So that water can run freely out of a drain box, air must be able to follow it through a short upright pipe in the box's lid. Both chambers of the machine drain through this box, together about 14 l/min. The lid is polypropylene, 9.5 mm thick round the pipe, whose axis lies 24.25 mm from the nearest edge of that thick part; the pipe is welded in, carries no load but an occasional knock, sees moist air near room pressure, and is needed 150 times a year.

The pipe only has to pass air as fast as water can leave. I take 1/2 in Schedule 40 polypropylene pipe, 21.3 mm outside with a 2.8 mm wall. Its bore of 15.7 mm has an area of 194 mm². At 14 l/min, or 233,000 mm³/s, the air moves at 233,000 / 194 = 1,200 mm/s. At 1.2 m/s the loss is about a pascal, so the air doesn't hold the water back.

Polypropylene is needed because the lid is of the same plastic and the two are welded. The outside radius of 10.65 mm leaves more than 13 mm of lid to the nearest edge.

The length is 75.5 mm: 9.5 mm through the lid and 66 mm above it. Both ends are sawn square and left plain, as nothing is connected to the pipe. One saw cut from stock makes each piece.

The model, in FreeCAD:

```python
"""Vent pipe."""

import FreeCAD as App
import Part
from FreeCAD import Vector

SHELL_T = 9.5
VENT_H = 66
VENT_PIPE = (21.3, 2.8)
VENT_L = VENT_H + SHELL_T

size = VENT_PIPE
length = VENT_L
inner = size[0] - 2 * size[1]
outer = size[0]
height = length

pipe = Part.makeCylinder(outer / 2, height)
bore = Part.makeCylinder(inner / 2, height)

result = pipe.cut(bore)
Part.show(result)
```
